Design the shaft on which a robot's 1 m wide screeding head rolls, 8° each way.

All distances run forward from the face of the head's aluminium web. The web is 9.53 thick behind that face, with a 20 mm centring hole and six 6.6 mm holes on a 48 circle. The bearing block begins at 15. A seal with a 40 mm lip sits from 15 to 22. Two 32006 X taper roller bearings, 30 bore and 17 wide, stand back to back with their outer cone faces at 24 and 82. Play is set by a 3 mm washer and a GUK 20 × 1.5 nut, 9.6 high. A grease cap closes the block, with room to 100.

If the blade's end catches, the shaft takes 485 N m of bending and 2 kN of pull. Slurry reaches the seal. 200 a year.

Bending governs: 485 N m at the first bearing, where the shaft is 30 in diameter, gives 485,000 / 2,651 mm³ = 183 MPa. C45 carries that with about twice in hand. But that sum leaves out the corner at 24, where the seat meets the collar's shoulder, just where the bending peaks. Left sharp, it couldn't be ground and a crack would start there, so it has a radius of 0.8, which the cone's own 1 mm corner clears. Even so, the corner raises the stress about 2.25 times, to 183 × 2.25 = 412 MPa. That is over C45's yield point, but only in the skin of the corner, where this ductile steel gives slightly and the metal beneath takes the load; it will bear a blade that catches now and then, not one that catches all day. The shaft is turned in two chuckings; the bearing seat and seal track are ground.

A 63 × 12 flange bears on the web, and a 19.96 spigot centres it. The six M6 threads are in the flange, so the screws go in from behind the web. The caught blade loads the worst of them by about 7 kN.

Next comes a 40 mm collar for the seal, whose shoulder at 24 stops the first cone. The 30.01 seat gives both cones a light press. It ends at 81, 1 short of the second cone's face, so the washer pushes on the cone and not on the shaft. The M20 × 1.5 thread follows a relief groove, and the shaft ends at 98, inside the cap.

CAD program (build123d, mm):

```python
"""Roll shaft."""

import math
from build123d import *

T10 = 9.53
CUT = Mode.SUBTRACT
ARM_PIVOT = (-240, 485)
ARM_L = 566
PITCH_PIVOT = (ARM_PIVOT[0] - ARM_L, ARM_PIVOT[1])
BLOCK_Y = (-30, 42)
ROLL_BEARING, ROLL_SEAL, ROLL_FLANGE, ROLL_COLLAR = (30, 55, 17), (40, 55, 7), (63, 12), 3  # two 32006 taper roller bearings, back to back
ROLL_SEATS = (26, 22)
ROLL_BOLTS = [(24 * math.sin(k * math.pi / 3), 24 * math.cos(k * math.pi / 3)) for k in range(6)]
WEB_BACK = PITCH_PIVOT[0] + BLOCK_Y[0] - ROLL_COLLAR - ROLL_FLANGE[1]
BLOCK_FACES = [PITCH_PIVOT[0] + y for y in BLOCK_Y]
CONE_FACES = (BLOCK_FACES[0] + ROLL_SEATS[0] - ROLL_BEARING[2], BLOCK_FACES[1] - ROLL_SEATS[1] + ROLL_BEARING[2])
WEB_T = T10  # thickness of the head's web, and so the length of the spigot
X, Y, Z = Vector(1, 0, 0), Vector(0, 1, 0), Vector(0, 0, 1)


def across(axis, at):
    """The sketch plane square to an axis: (y, z) for X, (x, z) for Y, (x, y) for Z."""
    return Plane.YZ.offset(at) if axis is X else Plane.XZ.offset(-at) if axis is Y else Plane.XY.offset(at)


def outline(*corners):
    """A sketch through corners (u, v) or (u, v, radius)."""
    spots, runs = [Vector(*c[:2]) for c in corners], []
    for k, (p, corner) in enumerate(zip(spots, corners)):
        a, b = (spots[k - 1] - p).normalized(), (spots[(k + 1) % len(spots)] - p).normalized()
        r, half = corner[2] if len(corner) > 2 else 0, math.radians(a.get_angle(b)) / 2
        runs.append([p + a * (r / math.tan(half)), p + (a + b).normalized() * (r / math.sin(half) - r), p + b * (r / math.tan(half))] if r else [p])
    arcs = [Edge.make_three_point_arc(*run) for run in runs if len(run) == 3]
    lines = [Edge.make_line(a[-1], b[0]) for a, b in zip(runs, runs[1:] + runs[:1]) if (a[-1] - b[0]).length > 1e-6]
    return Face(Wire(arcs + lines))


def rounds(d, centres, axis, span, mode=Mode.ADD):
    discs = [across(axis, min(span)) * Pos(*c) * Face(Wire.make_circle(d / 2)) for c in centres]
    extrude(discs, abs(span[1] - span[0]), dir=axis, mode=mode)


def holes(d, centres, axis, span=(-2000, 2000)):
    rounds(d, centres, axis, span, CUT)


def turned(*profile, place=Location(), mode=Mode.ADD):
    """Revolves corners (diameter, z) or (diameter, z, radius) about the Z of a place."""
    section = outline(*[(c[0] / 2, *c[1:]) for c in profile])
    revolve(place * (Plane.XZ * section), Axis.Z.located(place), mode=mode)


(flange, thick), d, collar = ROLL_FLANGE, ROLL_BEARING[0] + 0.01, ROLL_SEAL[0]
seat, end = (y - WEB_BACK for y in CONE_FACES)
with BuildPart() as part:
    turned((0, -WEB_T), (19, -WEB_T), (19.96, 0.5 - WEB_T), (19.96, 0), (flange, 0), (flange, thick - 0.5), (flange - 1, thick), (collar, thick), (collar, seat - 1), (collar - 2, seat),
           (d, seat, 0.8), (d, end - 1.5), (d - 1, end - 1), (17.6, end - 1), (17.6, end + 1), (20, end + 1), (20, end + 14.8), (17.6, end + 16), (0, end + 16))  # the radius at the shoulder clears the cone's 1 mm corner
    holes(6, ROLL_BOLTS, Z)

result = part.part
```
